The base carries a SCARA robot arm on its pedestal indoors and houses the shoulder motor; 200 are needed a year. Heights are from the pedestal's top and distances from the shoulder axis: four M12 bolts on 200 mm fore and aft by 220 mm across, and two 10 mm dowels 120 mm to either side, on a 300 mm square top; a Ø190 reducer flange on an adapter whose underside is 345 mm up, with twelve M8 screws on Ø172; below it a 110 mm square motor (Ø144 over its corners), 235 mm long with its shaft, which must come out to the rear; a rear panel 160 mm wide, from 35 to 385 mm up and 217 mm behind; a conduit block standing 385 mm up, 176 mm behind; and two Ø20 stop posts at radius 118 mm, 28° either side of the rear. It also takes the reducer's 8 mm dowel, on Ø172 at the front; a sheet hatch round the column's front, from 57 to 301 mm up, on six M4 screws; and, on the face 131 mm behind, a cable anchor on two M4 screws 319 mm up and an M4 earth screw 325 mm up. The arm sweeps from 410 mm up, its stop lug from 390 mm, and brings 1,080 N m of tilt at the shoulder, 465 N m of torque and 1,300 N of weight. Swinging stretched out at its top speed, 6.9 rad/s, its 73 kg m also pull outward with 73 × 6.9² = 3.5 kN, 385 mm up.

A column, a box and a foot in one piece, 200 times a year, suit a sand casting in iron. It is moulded on its side, so foot and box slope 1.2° away from the middle plane, and one core forms the inside.

The column is Ø256 with an 18 mm wall. At the foot of the windows, 75 mm up, the outward pull raises the tilt to 1,080 + 3,500 × 0.31 = 2,165 N m. Even with both windows cut out, that gives only about 7 MPa, so the wall is set by casting and stiffness, not strength.

The reducer's seat is a Ø190 bore down to a ledge 24 mm thick. The ledge's Ø154 bore lets the motor's Ø144 corners through and still leaves 18 mm of width for the M8 threads.

The rear opening is 132 mm wide and 251 mm high, enough for the motor to drop off its hub and leave. A front window of 124 × 208 mm lets hands in. The foot is 264 mm wide and 24 mm thick; the tilt there, 1,080 + 3,500 × 0.385 = 2,430 N m, pulls 2,430/0.2/2 = 6.1 kN on each of two bolts.

The model, in build123d:

```python
"""Base."""

import functools
import math
from collections import namedtuple
from build123d import *

LEAD_IN = 0.5
DRAFT = math.tan(math.radians(1.2))
STOCK, CAST_R = 3, 3  # machining stock and fillets on castings
COLUMN_R, BAND_R, BAND_Z, BASE_H = 128, 131, 347, 385
FOOT_HALF, FOOT_T, FOOT_CORNER_X, FOOT_FRONT_X, FOOT_REAR_X = 132, 24, -106, -141, 114
ANCHOR_X, ANCHOR_Y, ANCHOR_D = 100, 110, 14  # M12 anchor bolts
FOOT_DOWEL_Y, FOOT_DOWEL_D, FOOT_DOWEL_DEPTH = 120, 10, 12  # H7, for two dowels in the robot's stand
BOX_X, BOX_HALF, BOX_Z = 217, 80, 35
COLUMN_WALL, BOX_WALL, BOX_ROOF, REAR_WINDOW_TOP = 18, 14, 17, 300
LEDGE_T, LEDGE_BORE = 24, 154  # carries the shoulder unit
HATCH_Z = 57
HATCH_H = 244
HATCH_SCREW_ANGLE = 37
HATCH_MARGIN = 7
HATCH_WINDOW_HALF, HATCH_WINDOW_MARGIN = 62, 18
STOP_R = 118
STOP_ANGLE = 28
STOP_D = 20
STOP_SEAT = 10
CONDUIT_X = 176
BLOCK_SCREW_X = (0, 30)
BLOCK_SCREW_Y = 38
BASE_WAY_D = 40
ANCHOR_Z = 338
ANCHOR_LEG = 28
BASE_EARTH_AT = (BAND_R, 40, 325)
POWER_PLUG = 17
Servo = namedtuple("Servo", "frame pilot pilot_h circle screw flange body brake encoder shaft shaft_l key_l plug")
SHOULDER_SERVO = Servo(110, 95, 5, 130, 8, 12, 145, 0, 35, 19, 55, 25, POWER_PLUG)
Wave = namedtuple("Wave", "servo adapter flange_d flange_t flange_circle flange_screw out_d length out_circle out_screw spline_d ring_fixed ring_out spigot_d dowel dowel_angle")
SHOULDER_WAVE = Wave(SHOULDER_SERVO, 23, 190, 26, 172, 8, 150, 48, 133, 8, 114, 148, 117, 140, 8, 180)
SHOULDER_SHOWN = 9
WAVE_SCREWS = 12
SHOULDER_Z = BASE_H + SHOULDER_SHOWN - SHOULDER_WAVE.flange_t - SHOULDER_WAVE.adapter
STANDING, HANGING = (Align.CENTER, Align.CENTER, Align.MIN), (Align.CENTER, Align.CENTER, Align.MAX)
FLIP = Rot(180, 0, 0)
PITCH = {3: 0.5, 4: 0.7, 5: 0.8, 6: 1, 8: 1.25, 12: 1.75, 16: 1.5}
CORE = {3: 2.5, 4: 3.3, 5: 4.2, 6: 5, 8: 6.8, 12: 10.2, 16: 14.5}
CLEAR = {3: 3.4, 4: 4.5, 5: 5.5, 6: 6.6, 8: 9}
COUNTERBORE = {4: 8, 5: 10, 6: 11, 8: 14.5, 16: 24}
Holes = namedtuple("Holes", "kind size places depth sink", defaults=[0])


def polar(radius, degrees):
    return radius * math.cos(math.radians(degrees)), radius * math.sin(math.radians(degrees))


def circle(d, count, first=0, x=0):
    return [(x + polar(d / 2, first + 360 * k / count)[0], polar(d / 2, first + 360 * k / count)[1]) for k in range(count)]


def grid(length, width, x=0):
    return [(x + i * length / 2, j * width / 2) for i in (-1, 1) for j in (-1, 1)]


def above(points, z):
    return [Pos(x, y, z) for x, y in points]


def below(points, z):
    return [Pos(x, y, z) * FLIP for x, y in points]


def facing(point, way):
    return Location(Plane(point, z_dir=way))


def tap_depth(holes):
    return holes.depth + 2 * PITCH[holes.size]


def core_depth(holes):
    return holes.depth + 4 * PITCH[holes.size]


def drill(*tables):
    """Cuts these holes in the part that is being built."""
    for holes in tables:
        kind, size, places, depth, sink = holes
        steps = {
            "tap": lambda: [(size, tap_depth(holes)), (CORE[size], core_depth(holes))],
            "tap through": lambda: [(size, depth)],
            "clear": lambda: [(CLEAR[size], depth)] + [(COUNTERBORE[size], sink)] * bool(sink),
            "sunk": lambda: [(CLEAR[size], depth)],
            "spot face": lambda: [(COUNTERBORE[size], depth)],
            "plain": lambda: [(size, depth)],
            "blind": lambda: [(size, depth)],
            "dowel": lambda: [(size, depth + 1), (size - 0.2, depth + 2)],
            "dowel through": lambda: [(size, depth)],
            "reamed": lambda: [(size, depth + 1)],
        }[kind]()
        with Locations(*places):
            for d, length in steps:
                Cylinder(d / 2, length, align=HANGING, mode=Mode.SUBTRACT)
            if kind == "blind":
                with Locations((0, 0, -depth)):
                    Cone(0, size / 2, 0.3 * size, align=HANGING, mode=Mode.SUBTRACT)
            if kind == "sunk":
                Cone(size / 2, 1.12 * size, 0.62 * size, align=HANGING, mode=Mode.SUBTRACT)


def bore(d, z0, z1, x=0, y=0):
    with Locations((x, y, min(z0, z1))):
        Cylinder(d / 2, abs(z1 - z0), align=STANDING, mode=Mode.SUBTRACT)


def seat(d, mouth, floor, x=0, y=0):
    """A bore with a lead-in chamfer at its mouth."""
    bore(d, mouth, floor, x, y)
    with Locations(Pos(x, y, mouth) * Rot(180 * (floor > mouth), 0, 0)):
        Cone(d / 2, d / 2 + LEAD_IN, LEAD_IN, align=HANGING, mode=Mode.SUBTRACT)


def boss(d, z0, z1, x=0, y=0):
    with Locations((x, y, min(z0, z1))):
        Cylinder(d / 2, abs(z1 - z0), align=STANDING)


def broken(corners):
    """A closed (r, z) outline; a third number chamfers that corner."""
    points = []
    for k, corner in enumerate(corners):
        here = Vector(*corner[:2])
        for other in (corners[k - 1], corners[(k + 1) % len(corners)]) if len(corner) > 2 else (None,):
            point = here + (Vector(*other[:2]) - here).normalized() * corner[2] if other else here
            points.append((point.X, point.Y))
    return points


def section(corners):
    with BuildSketch(Plane.XZ) as sketch:
        Polygon(*broken(corners), align=None)
    return sketch.sketch


STOP_POSTS = [polar(STOP_R, -STOP_ANGLE), polar(STOP_R, STOP_ANGLE)]
BLOCK_SCREWS = [(x, y) for x in BLOCK_SCREW_X for y in (-BLOCK_SCREW_Y, BLOCK_SCREW_Y)]
HATCH_ROWS = (HATCH_MARGIN, HATCH_H / 2, HATCH_H - HATCH_MARGIN)
HATCH_PLACES = [Pos(0, 0, HATCH_Z + z) * Rot(0, 0, way * HATCH_SCREW_ANGLE) * facing((-COLUMN_R, 0, 0), (-1, 0, 0)) for way in (-1, 1) for z in HATCH_ROWS]
REAR = Location(Plane((BOX_X, 0, 0), x_dir=(0, 0, 1), z_dir=(1, 0, 0)))
REAR_SCREWS = [(BOX_Z + 25 + 100 * k, way * (BOX_HALF - BOX_WALL / 2)) for way in (-1, 1) for k in range(4)]


def flange_circle(wave, x=0):
    return circle(wave.flange_circle, WAVE_SCREWS, 180 / WAVE_SCREWS, x)


def flange_pin(wave, x=0):
    return circle(wave.flange_circle, 1, wave.dowel_angle, x)


def dowel_hole(wave, places):
    """The seat centres each face of a reducer, one diamond dowel clocks it, and the screws carry the torque.."""
    return Holes("dowel", wave.dowel, places, wave.dowel + 2)


BASE_DOWEL_HOLE = dowel_hole(SHOULDER_WAVE, above(flange_pin(SHOULDER_WAVE), SHOULDER_Z))
BASE_TOP_HOLES = [
    Holes("tap", 8, above(flange_circle(SHOULDER_WAVE), SHOULDER_Z), 15),
    Holes("tap", 8, above(STOP_POSTS, BASE_H - STOP_SEAT), 14),
    Holes("tap", 5, above([(CONDUIT_X + x, y) for x, y in BLOCK_SCREWS], BASE_H), 10),
    BASE_DOWEL_HOLE,
]
BASE_CLAMP_HOLES = Holes("plain", CORE[8], above(flange_circle(SHOULDER_WAVE), SHOULDER_Z + STOCK), STOCK + LEDGE_T + 6)  # the core holes go through
BASE_FOOT_HOLES = [Holes("plain", ANCHOR_D, below(grid(2 * ANCHOR_X, 2 * ANCHOR_Y), 0), FOOT_T + 2),
                   Holes("dowel", FOOT_DOWEL_D, below([(0, -FOOT_DOWEL_Y), (0, FOOT_DOWEL_Y)], 0), FOOT_DOWEL_DEPTH)]
BASE_REAR_HOLES = [Holes("tap", 5, [REAR * p for p in above(REAR_SCREWS, 0)], 9)]
BASE_EARTH_HOLE = Holes("tap", 4, [facing(BASE_EARTH_AT, (1, 0, 0))], 6)
ANCHOR_SCREWS = [(9 - ANCHOR_LEG, y) for y in (-20, 20)]
CABLE_ANCHOR = Location(Plane((BAND_R, 0, ANCHOR_Z), x_dir=(0, 0, 1), z_dir=(-1, 0, 0)))
BASE_ANCHOR_HOLES = Holes("tap", 4, [CABLE_ANCHOR * p for p in below(ANCHOR_SCREWS, 0)], 6)
BASE_HATCH_HOLES = [Holes("tap", 4, HATCH_PLACES, 6.5)]


@functools.cache
def base_skin():
    """The outside of the base. It is moulded on its side, so the foot and the box slope away from y = 0."""
    with BuildPart() as part:
        with BuildSketch():
            with BuildLine():
                rim = ThreePointArc((FOOT_CORNER_X, FOOT_HALF), (FOOT_FRONT_X, 0), (FOOT_CORNER_X, -FOOT_HALF))
                Polyline(rim @ 1, (FOOT_REAR_X, -FOOT_HALF), (FOOT_REAR_X + FOOT_HALF * DRAFT, 0), (FOOT_REAR_X, FOOT_HALF), rim @ 0)
            make_face()
        extrude(amount=2 * FOOT_T)
        fillet(part.edges().filter_by(Axis.Z).filter_by(lambda e: abs(e.center().Y) > 1), 5)
        with BuildSketch(Plane.YZ):
            Polygon((-FOOT_HALF, 0), (FOOT_HALF, 0), (FOOT_HALF, FOOT_T), (0, FOOT_T + FOOT_HALF * DRAFT), (-FOOT_HALF, FOOT_T), align=None)
        extrude(amount=BOX_X, both=True, mode=Mode.INTERSECT)
        revolve(section([(0, 0), (COLUMN_R, 0), (COLUMN_R, BAND_Z - 2), (BAND_R, BAND_Z + 1), (BAND_R, BASE_H), (0, BASE_H)]), Axis.Z)
        with BuildSketch(Plane.YZ):
            Polygon((-BOX_HALF, BOX_Z), (0, BOX_Z - BOX_HALF * DRAFT), (BOX_HALF, BOX_Z), (BOX_HALF, BASE_H), (-BOX_HALF, BASE_H), align=None)
        extrude(amount=BOX_X)
        on_column = lambda e: all(COLUMN_R - 0.01 < math.hypot((e @ t).X, (e @ t).Y) < BAND_R + 0.01 for t in (0, 0.3, 1)) and e.geom_type != GeomType.CIRCLE
        fillet(part.edges().filter_by(on_column).filter_by(GeomType.ELLIPSE).filter_by(lambda e: (e @ 0.5).Z < BOX_Z - 5), CAST_R)
        fillet(part.edges().filter_by(on_column).filter_by(lambda e: abs(abs((e @ 0.5).Y) - BOX_HALF) < 0.01 and (e @ 0.5).Z > BOX_Z), CAST_R)
    return part.part


@functools.cache
def base_room(past=5):
    """The cored inside of the base; its openings run on by past."""
    inside_r, half = COLUMN_R - COLUMN_WALL, BOX_HALF - BOX_WALL
    recess_r, ledge_r = SHOULDER_WAVE.flange_d / 2 - STOCK, LEDGE_BORE / 2 - STOCK
    with BuildPart() as part:
        with BuildSketch(Plane.XZ) as outline:
            Polygon((0, -past), (inside_r, -past), (inside_r, SHOULDER_Z - LEDGE_T - 10), (ledge_r, SHOULDER_Z - LEDGE_T), (ledge_r, SHOULDER_Z + STOCK),
                    (recess_r, SHOULDER_Z + STOCK), (recess_r, BASE_H + past), (0, BASE_H + past), align=None)
            fillet(outline.vertices().filter_by_position(Axis.Y, 0, BASE_H).filter_by(lambda v: v.X > ledge_r + 1), 3)
        revolve(axis=Axis.Z)
        for start, end, width, z0, z1 in (
            (-COLUMN_R - past, 0, 2 * HATCH_WINDOW_HALF, HATCH_Z + HATCH_WINDOW_MARGIN, HATCH_Z + HATCH_H - HATCH_WINDOW_MARGIN),
            (0, BOX_X + past, 2 * half, BOX_Z + BOX_WALL, REAR_WINDOW_TOP),
            (BAND_R, BOX_X + past, 2 * half, BOX_Z + BOX_WALL, BASE_H - BOX_ROOF),
        ):
            with BuildSketch(Plane.YZ.offset(start)):
                with Locations((0, (z0 + z1) / 2)):
                    RectangleRounded(width, z1 - z0, 8)
            extrude(amount=end - start)
        fillet(part.edges().filter_by(lambda e: abs((e @ 0.5).X - BAND_R) < 0.01 and (e @ 0.5).Z > REAR_WINDOW_TOP + 1), CAST_R)
        boss(BASE_WAY_D, BASE_H - BOX_ROOF, BASE_H + past, CONDUIT_X)
    return part.part


with BuildPart() as part:
    add(base_skin())
    add(base_room(), mode=Mode.SUBTRACT)
    seat(SHOULDER_WAVE.flange_d, BASE_H, SHOULDER_Z)
    bore(LEDGE_BORE, SHOULDER_Z, SHOULDER_Z - LEDGE_T - 2)
    for x, y in STOP_POSTS:
        seat(STOP_D, BASE_H, BASE_H - STOP_SEAT, x, y)
    drill(BASE_CLAMP_HOLES, *BASE_TOP_HOLES, *BASE_FOOT_HOLES, *BASE_REAR_HOLES, BASE_EARTH_HOLE, BASE_ANCHOR_HOLES, *BASE_HATCH_HOLES)

result = part.part
```
